- Clamps the outer ring of a motor's rear bearing into its shield, so that the rotor cannot move along its axis.
- Datum: the bearing's front face, on the shaft axis.
- Bearing: 47 mm outside. Its outer ring is solid from 39 mm outward; the seal and inner ring inside that must not be touched.
- Shield: its hub face lies 0.3 mm behind the datum.
- Three M4 x 25 screws come through the shield from behind, on a 58 mm circle. Their heads seat 21 mm behind the datum, and they are tightened to 1 N m.
- The shaft passing through is 26 mm across. Winding links begin at a radius of 42 mm.
- Thrust toward the front: 300 N.
- About 100 C, dry. 20,000 a year.

A flat ring does this job, so it is blanked from S355 plate, tapped and zinc plated.

The bore is 41 mm. It covers the bearing's outer ring from there to 47 mm and stays clear of the seal, which ends at 39 mm. The 0.3 mm gap to the hub means that all the clamping force lands on the bearing.

The screws reach 25 - 21 = 4 mm past the bearing's face. A 4 mm plate uses all of that as thread, and the screw ends finish flush. With a torque factor of 0.21, each screw pulls 1 / (0.21 x 0.004) = 1.2 kN. Three give 3.6 kN, twelve times the 300 N thrust.

The outside is 72 mm, which leaves 5 mm of metal beyond each thread and 6 mm of air to the winding links. The threads are in the plate because the screws can only be reached from behind.

CAD program (build123d, mm):

```python
"""Bearing retainer. It bears on the rear bearing's outer ring alone, with 3.6 kN from three screws at 1 N m.
z points to the rear of the motor, and the bearing's front face is at z = 4."""

import math
from build123d import *

RETAINER_D, RETAINER_BORE, RETAINER_T, RETAINER_CIRCLE = 72, 41, 4, 58
ON_BASE = (Align.CENTER, Align.CENTER, Align.MIN)


def polar(radius, angle):
    return radius * math.cos(math.radians(angle)), radius * math.sin(math.radians(angle))


def ring_of(diameter, count, start=0):
    return [polar(diameter / 2, start + 360 * k / count) for k in range(count)]


RETAINER_SCREWS = ring_of(RETAINER_CIRCLE, 3, 90)

with BuildPart() as retainer:
    Cylinder(RETAINER_D / 2, RETAINER_T, align=ON_BASE)
    Hole(RETAINER_BORE / 2)
    with Locations(RETAINER_SCREWS):
        Hole(4 / 2)

result = retainer.part
```
